- Top plate of a boat's short mast. The antenna bar is bolted to it and must come off for transport.
- Datum: mast axis; x fore and aft.
- Mast: aluminium tube, 120 mm along x and 50 mm across, welded to this part from below.
- A radio lies flat against one 120 mm side of the mast and stands 37 mm higher than this part, so nothing may project there. Its M6 screws run across, just outside the mast, at x ±67 and 27 mm below this part's underside.
- Antenna bar: 30 x 30 mm tube along x, lying on top. Two M8 bolts pass down through it at x ±92, with nuts underneath that a socket must reach.
- Worst load: a hand presses down with 100 N on the bar's longer end, 805 mm from the axis.
- Salt spray; 50 a year.

The plate spreads the bar's load fore and aft of the mast, and must weld to it. It is 6061 aluminium, 220 x 50 x 8 mm, cut by laser and powder coated together with the welded mast.

It is exactly as wide as the mast, so that the radio's back can lie flat past its edge. With a square edge, the seam on that side would have no groove, and the weld bead would stand proud and hold the radio off. So the plate's lower edge on that side has a chamfer of 2 mm at 45°, milled along its whole length. The weld fills it along the mast's 120 mm side and is dressed flush before coating. The welder must set the plate with the chamfer down and towards the radio.

The bolts at 92 mm stand 32 mm outside the mast's wall, which leaves about 24 mm beside a nut for the socket, and 14 mm lower down, where the radio's screws pass.

With 100 N on the bar's end, the bar tips on the plate's edge, 110 mm from the axis. The far bolt pulls 344 N and the edge carries 444 N. At the mast's wall, 50 mm in, that is 22.2 N m on the chamfered section's 525 mm³, or 42 MPa, which the plate bears even where welding has softened it.

The model, in CadQuery:

```python
"""Mast head. The mast's axis is at x = -600, and z = 0 is the underside, which is welded to the mast."""

import cadquery as cq

SIDES = (1, -1)  # the two ways along an axis
CLEAR = {3: 3.4, 3.5: 3.9, 4: 4.5, 4.8: 5.3, 5: 5.5, 6: 6.6, 8: 9, 12: 13.5}  # clearance hole for each screw
MAST_X = -600
MAST_HEAD = (220, 50, 8)
HEAD_BOLT_X = 92
WELD_CHAMFER = 2  # on the lower edge at -y, where the radio lies: the weld fills it and is dressed flush

HEAD_BOLTS = [(MAST_X + s * HEAD_BOLT_X, 0) for s in SIDES]

head = (
    cq.Workplane("XY")
    .center(MAST_X, 0)
    .box(*MAST_HEAD, centered=(True, True, False))
    .edges("|Z")
    .fillet(10)
    .faces(">Z")
    .workplane(origin=(0, 0, 0))
    .pushPoints(HEAD_BOLTS)
    .hole(CLEAR[8])
)

edge, c = -MAST_HEAD[1] / 2, WELD_CHAMFER
weld = (
    cq.Workplane("YZ", origin=(MAST_X - MAST_HEAD[0] / 2, 0, 0))
    .polyline([(edge - c, 2 * c), (edge - c, -c), (edge + 2 * c, -c)])
    .close()
    .extrude(MAST_HEAD[0])
)

result = head.cut(weld)
```
